Design the front end of an 80 mm servo motor. It mounts the motor and holds its front bearing. Distances run rearward from the mounting face.
- Machine: 80 mm square flange, pilot Ø70 h7 standing 3 forward, four M6 bolts on Ø90 at 45°.
- Bearing: Ø47 x 14, from 8 to 22, free to slide. A wave washer Ø46.6, 2.2 high, pushes it rearward.
- Stator housing: starts at 8, bore Ø73, sealed by a 1.5 cord O-ring. A Ø3 dowel stands 4 out of it on Ø82 at 211°. Inside it the winding's potting starts at 20.8, with a Ø55.8 pocket to 21.4 for the bearing's hub.
- Four M4 tie screws on Ø83, first at 58°; heads Ø7 x 4 stay below the mounting face.
- Seal cover: Ø63, seated at 3.5, where its 41 x 2 O-ring seals, spigot Ø37.94 x 2, three M2.5 screws on Ø57, first at 90°, needing 5.5 of thread.
- Load: 523 N radial at the bearing.
- Splash outside; 30,000 a year.

Pilot, bearing seat, spigot and the seal cover's Ø38 bore must be true to each other, and the faces at 0, 3.5 and 8 flat and square to them, while the rest only has to be stiff. I die-cast it in A380, paint it, then turn those faces and drill it.

The flange is 8 mm thick. Notches 4.5 deep sink the 4 mm tie-screw heads by 0.5 and leave 3.5 of metal under them. The bearing seat is Ø47.01, so the ring can slide. Its 523 N spreads over 47 × 12 mm, about 0.9 MPa, which a 3.8 mm hub wall carries easily.

A 4 mm web joins hub and rim. The M2.5 holes go 6.8 deep with their drill points, more than the web has, so three of six 5.5 mm ribs stand behind them. The pockets between the ribs avoid a thick casting.

The spigot is Ø72.95 and 4.8 long. Its groove leaves 1.2 mm up to the housing's bore, which squeezes the 1.5 cord by 0.3.

CAD program (CadQuery, mm):

```python
"""Front shield."""

import math
import cadquery as cq

FLANGE = 80
FLANGE_T = 8
FLANGE_R = 7
MOUNT_PCD = 90
MOUNT_D = 6.6
MOUNT_CHAMFER = 0.3
PILOT_D = 69.98
PILOT_H = 3
PILOT_CHAMFER = 0.7
RECESS_D = 64.5
RECESS_AT = 3.5
TIE_PCD = 83
TIE_ANGLE = 58
TIE_D = 4.5
NOTCH_W = 8.4
NOTCH_DEPTH = 4.5
CAST_DRAFT = 1.5
CAST_FILLET = 0.6
LEAD_IN = 0.5
FRONT_BORE = 73
SPIGOT_H = 4.8
SPIGOT_PLAY = 0.05
GLAND_DEPTH = 1.2
GLAND_W = 2
GLAND_LAND = 1.3
DOWEL_D = 3
DOWEL_ANGLE = 211
DOWEL_PCD = 82
DOWEL_DEPTH = 4.5
COVER_PCD = 57
COVER_SPIGOT_D = 38
FRONT_BEARING = (20, 47, 14, 28.6)  # 6204
FRONT_BEARING_AT = 8
SEAT_FIT = 0.01  # H7, in which the bearing's outer ring slides
WAVE_H = 2.2
HUB_WALL = 3.8
HUB_END_AT = 21
SHIELD_RIM = 3.4
SHIELD_WEB = 4
SHIELD_RIBS = 6
SHIELD_RIB_W = 5.5
PITCH = {2.5: 0.45, 3: 0.5, 4: 0.7, 6: 1}
DRILL_POINT = 140


def slope(degrees):
    return math.tan(math.radians(degrees))


def polar(pcd, degrees):
    return pcd / 2 * math.cos(math.radians(degrees)), pcd / 2 * math.sin(math.radians(degrees))


def pattern(pcd, count, first):
    return [polar(pcd, first + k * 360 / count) for k in range(count)]


MOUNTS = pattern(MOUNT_PCD, 4, 45)
TIES = pattern(TIE_PCD, 4, TIE_ANGLE)
COVER_SCREWS = pattern(COVER_PCD, 3, 90)
DOWEL = polar(DOWEL_PCD, DOWEL_ANGLE)


def turned(points):
    """Half a section, as (radius, z), revolved about the axis."""
    return cq.Workplane("XZ").polyline(points).close().revolve(360, (0, 0, 0), (0, 1, 0))


def discs(places, d, z):
    return cq.Workplane("XY", origin=(0, 0, z)).pushPoints(places).circle(d / 2)


def spigot(bore, z, way):
    """A spigot with its O-ring groove, from its root at z to its tip."""
    r, floor = (bore - SPIGOT_PLAY) / 2, bore / 2 - GLAND_DEPTH
    steps = [(r, 0), (r, GLAND_LAND), (floor, GLAND_LAND), (floor, GLAND_LAND + GLAND_W), (r, GLAND_LAND + GLAND_W), (r, SPIGOT_H - LEAD_IN), (r - LEAD_IN, SPIGOT_H)]
    return [(radius, z + way * along) for radius, along in steps]


def drill_depth(d, length):
    """How deep the point of the tap drill goes for a thread of that length."""
    return length + 2 * PITCH[d] + (d - PITCH[d]) / 2 / slope(DRILL_POINT / 2)


def tapped_holes(places, d, z, length):
    """Blind tapped holes that start at z; a negative length runs to the front."""
    core, way, depth = (d - PITCH[d]) / 2, math.copysign(1, length), abs(length)
    half = [(0, 0), (d / 2, 0), (d / 2, depth), (core, depth), (core, depth + 2 * PITCH[d]), (0, drill_depth(d, depth))]
    hole = turned([(r, z + way * along) for r, along in half])
    return [hole.translate((x, y, 0)) for x, y in places]


FRONT_SEAT_R = (FRONT_BEARING[1] + SEAT_FIT) / 2
WAVE_AT = FRONT_BEARING_AT - WAVE_H
WEB_AT = RECESS_AT + SHIELD_WEB
SHIELD_RIM_R = FRONT_BORE / 2 - SHIELD_RIM
COVER_THREAD_L = 5.5


def flange_plate():
    outline = cq.Sketch().rect(FLANGE, FLANGE).vertices().fillet(FLANGE_R)
    plate = (
        cq.Workplane("XY", origin=(0, 0, FLANGE_T))
        .placeSketch(outline)
        .extrude(-FLANGE_T, taper=CAST_DRAFT)
    )
    notch = (
        cq.Workplane("XY")
        .center(TIES[0][0], TIES[0][1] + NOTCH_W / 2)
        .slot2D(2 * NOTCH_W, NOTCH_W, 90)
        .extrude(NOTCH_DEPTH, taper=CAST_DRAFT)
    )
    for k in range(4):
        plate = plate.cut(notch.rotate((0, 0, 0), (0, 0, 1), 90 * k))
    return plate


def rib_pocket(inner, outer):
    """The pocket on +x, between two ribs, with its floor at the web."""
    half = 180 / SHIELD_RIBS
    inner_angle = half - math.degrees(math.asin(SHIELD_RIB_W / 2 / inner))
    outer_angle = half - math.degrees(math.asin(SHIELD_RIB_W / 2 / outer))
    outline = (
        cq.Sketch()
        .segment(polar(2 * inner, -inner_angle), polar(2 * outer, -outer_angle))
        .arc(polar(2 * outer, -outer_angle), (outer, 0), polar(2 * outer, outer_angle))
        .segment(polar(2 * outer, outer_angle), polar(2 * inner, inner_angle))
        .arc(polar(2 * inner, inner_angle), (inner, 0), polar(2 * inner, -inner_angle))
        .assemble()
        .vertices()
        .fillet(1.5)
    )
    return (
        cq.Workplane("XY", origin=(0, 0, FLANGE_T + SPIGOT_H))
        .placeSketch(outline)
        .extrude(WEB_AT - FLANGE_T - SPIGOT_H, taper=2 * CAST_DRAFT)
        .faces("<Z")
        .edges()
        .fillet(CAST_FILLET)
    )


pilot, recess, hub = PILOT_D / 2, RECESS_D / 2, FRONT_SEAT_R + HUB_WALL
shield = flange_plate().cut(discs([(0, 0)], PILOT_D - 1, 0).extrude(FLANGE_T))
shield = shield.union(turned([
    (COVER_SPIGOT_D / 2, RECESS_AT + LEAD_IN), (COVER_SPIGOT_D / 2 + LEAD_IN, RECESS_AT), (recess, RECESS_AT), (recess, -PILOT_H),
    (pilot - PILOT_CHAMFER, -PILOT_H), (pilot, PILOT_CHAMFER - PILOT_H), (pilot, FLANGE_T),
    *spigot(FRONT_BORE, FLANGE_T, 1),
    (hub + 0.4, FLANGE_T + SPIGOT_H), (hub, HUB_END_AT),
    (FRONT_SEAT_R + LEAD_IN, HUB_END_AT), (FRONT_SEAT_R, HUB_END_AT - LEAD_IN), (FRONT_SEAT_R, WAVE_AT), (COVER_SPIGOT_D / 2, WAVE_AT)]))

# Pockets between the ribs, three of which carry the seal cover's screws
pocket = rib_pocket(hub + 0.6, SHIELD_RIM_R)
for k in range(SHIELD_RIBS):
    shield = shield.cut(pocket.rotate((0, 0, 0), (0, 0, 1), k * 360 / SHIELD_RIBS))

shield = (
    shield
    .cut(discs(MOUNTS, MOUNT_D, 0).extrude(FLANGE_T))
    .cut(discs(MOUNTS, MOUNT_D + 2 * MOUNT_CHAMFER, 0).extrude(2 * MOUNT_CHAMFER, taper=45))
    .cut(discs(TIES, TIE_D, 0).extrude(FLANGE_T))
)
for hole in tapped_holes(COVER_SCREWS, 2.5, RECESS_AT, COVER_THREAD_L):
    shield = shield.cut(hole)
shield = shield.cut(discs([DOWEL], DOWEL_D + 0.02, FLANGE_T).extrude(-DOWEL_DEPTH))

result = shield
```
